Our gripper is set for thicker sheet by taking packing out from behind its two pads, in steps of about 0.6 mm. Design that packing.

Each pad is 11 long and 20.7 wide and is held by one M4 screw through its middle. On its back stands a key 6.94 wide, which begins 1.5 mm from the rear edge and runs to the front edge. The key passes through the packing into a groove in the jaw. On the lower jaw the space behind the pad is free, and there the packing should come out with the screw only slackened.

It is squeezed by the tightened screw and by up to 360 N of grip, and must not creep or bruise, since it sets the height of the teeth. Oil is everywhere. Two go behind each pad, which makes 4,800 a year.

To come out past the key and the screw, the piece has to be a fork. Its slot is 7.3 wide and open to the front, so it pulls out to the rear. A bridge 1.35 wide joins the legs behind the key, with 0.15 of play.

The outline otherwise follows the pad, 11 by 20.7, and supports it right out to its edges. About 157 mm² remains. At 3 N m the M4 screw presses with about 3.8 kN, and with the 360 N of grip that makes only 26 MPa. Strength is no issue, but thickness and flatness are.

Hardened spring steel strip of 0.61 comes rolled to thickness and does not bruise. It needs no grinding, and one piece makes one step.

The outline is laser-cut, since a stamping die would cost more than it saves at 4,800 small pieces. Tumbling takes off the burr, which would otherwise tilt the pad, and blackening holds oil against rust.

The part in CadQuery (millimetres):

```python
"""Pad shim."""

import cadquery as cq

JAW_W = 20.7
PAD_L = 11
SHIM_T = 0.61
SHIM_PLAY = 0.15
SHIM_R = 0.4
KEY_W = 7
KEY_BACK = 1.5  # room for the shims' bridge behind the key


def shim_outline():
    """A fork round the pad's key: on the lower jaw it slides out rearward once the pad screw is slack."""
    inner = KEY_W / 2 + SHIM_PLAY
    bridge = KEY_BACK - SHIM_PLAY
    return (
        cq.Sketch()
        .rect(PAD_L, JAW_W)
        .push([(bridge / 2, 0)])
        .rect(PAD_L - bridge, 2 * inner, mode="s")
        .reset()
        .vertices(cq.selectors.BoxSelector((-PAD_L, -KEY_W, -1), (PAD_L, KEY_W, 1)))
        .fillet(SHIM_R)
        .reset()
    )


shim = cq.Workplane("XY").placeSketch(shim_outline()).extrude(SHIM_T)

result = shim
```
